Four of these go on each quadcopter, 12,000 a year, one under the tip of every arm. The machine stands on them, 5.5 mm below the arm's underside, and they take the first knock in a crash; a 10 g landing puts about 16 N on each. From the motor's axis, the 4 mm thick arm is 15 mm wide near 5 mm outboard and tapers to a rounded point at 16.8 mm. A rounded triangular window in it runs from 7.6 to 12.4 mm and is 4.9 mm wide. A 5 mm hole on the motor's axis, in which the head of the shaft's screw turns, must stay open. Two M2 motor screws with flanged heads, 4.6 mm across and 1.4 mm high, come up at (4.24, ±4.24) and must keep their tension. Each tightens on a brass spacer 3.2 mm across and 2 mm long, which the foot holds.

Grip and shock call for a soft, tough material, so I choose TPU. Twelve thousand a year pays for a mould. Guard, peg and skid are drafted, and the mould opens straight up and down, without slides.

Soft plastic under a screw head creeps and the screw goes loose. So the screws tighten on the spacers, held in 3.1 mm holes. The sole is 2.2 mm thick against their 2 mm, and is squeezed 0.2 mm as the heads come home.

A guard 1.6 mm thick wraps the arm's point up to its top face, with 0.15 mm play, and takes knocks on the tip. A peg 3.7 mm tall fills the window with the same play and keeps the foot from being torn sideways off its two screws.

Below the sole a tapered skid reaches down to 5.5 mm. It sits outboard of the screws, so their heads stay off the ground.

CAD program (build123d, mm):

```python
"""Foot. A sole under the motor's two outer screws, a drafted guard round the arm's tip, a peg in its window, and a skid. z = 0 is the arm's underside."""

import math
from build123d import *

SKID = 3.5                                  # the feet reach this far below the frame's lower plate, on which the arms lie
PLATE = 2
ARM = 4
EDGE_BREAK = 0.3
ARM_Z = PLATE
MOTOR_PCD = 12                              # four M2 on a 12 mm circle, the 2006 motor's standard face
ARM_HALF = 4.1
SHAFT_RELIEF = 5
ARM_HEAD = [(20, 0, 2.8), (5.5, 7.7, 2.5), (0, 6.4, 2), (-5, 7.8, 3), (-13, ARM_HALF, 12)]
TIP_WINDOW = [(7.6, 3.2), (13.6, 0)]
FOOT_T, GUARD_WALL, GUARD_FROM, GUARD_PLAY = 2.2, 1.6, 6.5, 0.15
SPACER_D = 3.2


def both(half):
    """The whole of an outline that is symmetric about its first axis."""
    return [*half, *[(x, -y, *r) for x, y, *r in reversed(half) if y]]


def square(x, pitch):
    return [(x + i * pitch / 2, j * pitch / 2) for i in (-1, 1) for j in (-1, 1)]


def shape(points, radius=0.0):
    """A face through the points. Each corner is rounded by its own radius, or else by the given one, as far as its sides allow."""
    corners = []
    for before, here, after in zip(points[-1:] + points[:-1], points, points[1:] + points[:1]):
        p = Vector(here[:2])
        a, b = Vector(before[:2]) - p, Vector(after[:2]) - p
        half = math.radians(a.get_angle(b)) / 2
        run = min((here[2] if len(here) > 2 else radius) / math.tan(half), 0.48 * a.length, 0.48 * b.length)
        if run < 0.02:
            corners.append([p])
            continue
        a, b = a.normalized(), b.normalized()
        corners.append([p + a * run, p + (a + b).normalized() * run * (1 - math.sin(half)) / math.cos(half), p + b * run])
    edges = [Edge.make_three_point_arc(*c) for c in corners if len(c) == 3]
    edges += [Edge.make_line(c[-1], d[0]) for c, d in zip(corners, corners[1:] + corners[:1])]
    face = Face(Wire(edges))
    return face if face.normal_at().Z > 0 else -face


MOTOR_SCREWS = square(0, MOTOR_PCD / math.sqrt(2))


def guard_plan(grow):
    with BuildSketch() as plan:
        add(shape(both([*ARM_HEAD[:2], (0, ARM_HEAD[1][1], 0)])))
        offset(amount=grow)
    return plan.face()


outside, draft = GUARD_PLAY + GUARD_WALL, 0.08
with BuildPart() as foot:
    loft([Pos(0, 0, -FOOT_T) * guard_plan(outside + draft), Pos(0, 0, ARM) * guard_plan(outside)], ruled=True)
    loft([guard_plan(GUARD_PLAY), Pos(0, 0, ARM + 1) * guard_plan(GUARD_PLAY + draft)], ruled=True, mode=Mode.SUBTRACT)
    split(bisect_by=Plane((GUARD_FROM, 0, 0), z_dir=(1, 0, -0.02)))
    extrude(Pos(0, 0, -FOOT_T) * shape(both([(1.6, 6.8, 1.5), (GUARD_FROM + 1, 7.2, 0)])), FOOT_T)
    loft([Pos(0, 0, -FOOT_T) * shape(both([(7, 6.2), (18, 1.7)]), 1), Pos(0, 0, -ARM_Z - SKID) * shape(both([(13.4, 2.8), (17.4, 1.3)]), 1)])
    extrude(offset(shape(both(TIP_WINDOW), 1.1), -GUARD_PLAY, mode=Mode.PRIVATE), ARM - EDGE_BREAK, taper=1)
    with Locations(*MOTOR_SCREWS[2:]):
        Hole(SPACER_D / 2 - 0.05)
    Hole(SHAFT_RELIEF / 2)

result = foot.part
```
